An action camera of up to 160 g rides on the nose of a quadcopter, and this mount carries it together with an 18 mm square satellite module, up to 6 mm thick, over which the mount may put no metal. It sits on two metal rails, from x = 11 to 17.5 mm on each side, with M3 threads at (±14.6, 0) and (±14.6, −28), y rearward from the rear pair; the threads take 5.5 mm of screw, another plate begins at y = 6, and the space between the rails is open from below. The camera has two fingers 3 mm thick, 3.2 mm apart, with 7.5 mm radius and a 5 mm cross hole; its tilt is set by hand and must hold against 13 N at full throttle, and 1,000 mounts are made a year.

TPU damps vibration and lets a bolt squeeze the fork shut, so the mount is moulded in it.

The base is 3 mm thick. M3 × 8 screws with 0.5 mm washers put 4.5 mm into the rails. Two 3.2 mm slots with a 3 mm prong between them take the camera's fingers. An M5 × 20 bolt enters from the left, with its head in a round seat, and draws a square nut into a pocket on the right. The pocket is 7.5 mm across for an 8 mm nut, so the nut can't turn. A pocket of 7.9 mm doesn't hold every nut: DIN 557 allows one of 7.64 mm, which sits 0.26 mm loose there and can fall out when the bolt is removed. At 7.5 mm the pocket grips nuts of 7.64 to 8 mm by 0.14 to 0.5 mm. Friction keeps the tilt; its grip at 13 N must be tested.

Ahead of the fork the body slopes down over a pocket, open below, for the satellite module. Four ribs press it by 0.3 mm on each side, and a 2.4 mm hole in the roof lets a hex key push it out.

Slides form the fork's flanks, the bolt hole and both seats.

The part in build123d (millimetres):

```python
"""Action camera mount."""

from math import cos, radians, sin
from build123d import *

MOULDED_CLEAR = {2: 2.3, 3: 3.3, 5: 5.3}
NUT_GRIP = 0.25  # the pocket is this tight on each side of an 8 mm nut, and so still grips one of 7.64, the least that DIN 557 allows
RIB_R, RIB_GRIP, RIB_LEAD, RIB_PLAY = 0.7, 0.3, 0.6, 0.2  # the builder's parts go in between ribs; grip and play on each side
CHEEK_SCREW_X = 14.6
MOUNT_SCREWS = 28
MOUNT_BASE_T = 3
MOUNT_BASE = [(9.3, -33.8, 0), (15.3, -33.8, 1), (17.9, -31.6, 1), (17.9, -24, 0.5), (16.6, -23.3, 0.5), (16.6, -5.5, 1), (17.9, -3.2, 1), (17.9, 3, 1), (15.6, 5, 1)]
MOUNT_SIDE = [(-35.6, 0, 0), (5, 0, 0), (5, 4.6, 1), (-2.7, 15.8, 4), (-37.6, 7.4, 0)]
MOUNT_HALF, MOUNT_CORNER = 10.2, 0.9
FORK_TAPER, FORK_CHEEK = 6.5, [(-17.5, 0), (8, 0), (8, 14), (-11.8, 14)]  # the fork's sides lean in by this angle, over this area
PIVOT_Y, PIVOT_Z = -6.3, 8.5
FINGER, FINGER_SLOT, FINGER_R = 3, 3.2, 7.7  # standard GoPro-type fork, for fingers of radius 7.5
BOLT_SEAT, NUT_SEAT, SEAT_PLAY = 8.6, 7.2, 0.2
NUT_TURN = 6  # the nut's pocket leans with the roof, which leaves 2 of wall over both its upper corners
GPS_W, GPS_ROOM = 18, [(-34.6, 0), (-16.3, 0), (-16.3, 10.8), (-34.6, 6.6)]  # for an 18 mm satellite module
GPS_RIBS = (-30, -21)
GPS_PUSH_Y, GPS_PUSH_D = -21, 2.4  # a hex key pushes the module out through this hole in the roof
BOLT_D = 5
BOLT_HEAD = 10.4
BOLT_HEAD_T = 1.8
SQUARE_NUT, SQUARE_NUT_T = 8, 4  # DIN 557 M5
UP = (Align.CENTER, Align.CENTER, Align.MIN)


def outline(corners, plane=Plane.XY):
    """A face through corners (x, y) or (x, y, radius)."""
    points, radii = [c[:2] for c in corners], [c[2] if len(c) > 2 else 0 for c in corners]
    with BuildSketch(plane) as sketch:
        with BuildLine():
            if any(radii):
                FilletPolyline(*points, radius=radii, close=True)
            else:
                Polyline(*points, close=True)
        make_face()
    return sketch.sketch


def about_y(half):
    return half + [(-x, y, r) for x, y, r in reversed(half)]


def pair(*places):
    """Each place on the left and on the right."""
    return [(side * x, y) for x, y in places for side in (1, -1)]


def grip_rib(length):
    """A round rib from z = 0 up, tapered at its leading end."""
    with BuildPart() as rib:
        Cylinder(RIB_R, length, align=UP)
        chamfer(rib.edges().sort_by(Axis.Z)[-1], RIB_LEAD)
    return rib.part


MOUNT_HOLES = pair((CHEEK_SCREW_X, 0), (CHEEK_SCREW_X, -MOUNT_SCREWS))

taper = radians(FORK_TAPER)
with BuildPart() as part:
    extrude(outline(MOUNT_SIDE, Plane.YZ), MOUNT_HALF, both=True)
    chamfer(part.edges().filter_by(lambda e: abs(e.center().X) > 1).group_by(Axis.Y)[0], MOUNT_CORNER)
    for side in (1, -1):
        flank = Plane((side * MOUNT_HALF, 0, MOUNT_BASE_T), x_dir=(0, 1, 0), z_dir=(cos(taper), 0, side * sin(taper)))
        extrude(outline(FORK_CHEEK, flank), side * MOUNT_BASE_T, mode=Mode.SUBTRACT)
    extrude(outline(about_y(MOUNT_BASE)), MOUNT_BASE_T)
    with Locations(*MOUNT_HOLES):
        Hole(MOULDED_CLEAR[3] / 2)
    # the satellite module is pushed up between four ribs, which hang from the pocket's roof
    extrude(outline(GPS_ROOM, Plane.YZ), GPS_W / 2 + RIB_PLAY, both=True, mode=Mode.SUBTRACT)
    (front, low), (back, high) = GPS_ROOM[3], GPS_ROOM[2]
    for x, y in pair(*[(GPS_W / 2 - RIB_GRIP + RIB_R, y) for y in GPS_RIBS]):
        top = low + (high - low) * (y + RIB_R - front) / (back - front)
        with Locations(Location((x, y, top), (180, 0, 0))):
            add(grip_rib(top))
    with Locations((0, GPS_PUSH_Y)):
        Hole(GPS_PUSH_D / 2)
    # two slots for the camera's fingers
    with Locations(*[(side * (FINGER + FINGER_SLOT) / 2, PIVOT_Y - FINGER_R, PIVOT_Z - FINGER_R) for side in (1, -1)]):
        Box(FINGER_SLOT, 3 * FINGER_R, 3 * FINGER_R, align=(Align.CENTER, Align.MIN, Align.MIN), mode=Mode.SUBTRACT)
    # the bolt's hole, a seat for its head on the left and a pocket for the square nut on the right
    with BuildSketch(Plane.YZ), Locations((PIVOT_Y, PIVOT_Z)):
        Circle(MOULDED_CLEAR[BOLT_D] / 2)
    extrude(amount=MOUNT_HALF, both=True, mode=Mode.SUBTRACT)
    with BuildSketch(Plane.YZ.offset(BOLT_SEAT)), Locations((PIVOT_Y, PIVOT_Z)):
        Circle(BOLT_HEAD / 2 + SEAT_PLAY)
    extrude(amount=BOLT_HEAD_T, mode=Mode.SUBTRACT)
    with BuildSketch(Plane.YZ.offset(-NUT_SEAT)), Locations((PIVOT_Y, PIVOT_Z)):
        Rectangle(SQUARE_NUT - 2 * NUT_GRIP, SQUARE_NUT - 2 * NUT_GRIP, NUT_TURN)
    extrude(amount=-SQUARE_NUT_T, mode=Mode.SUBTRACT)

result = part.part
```
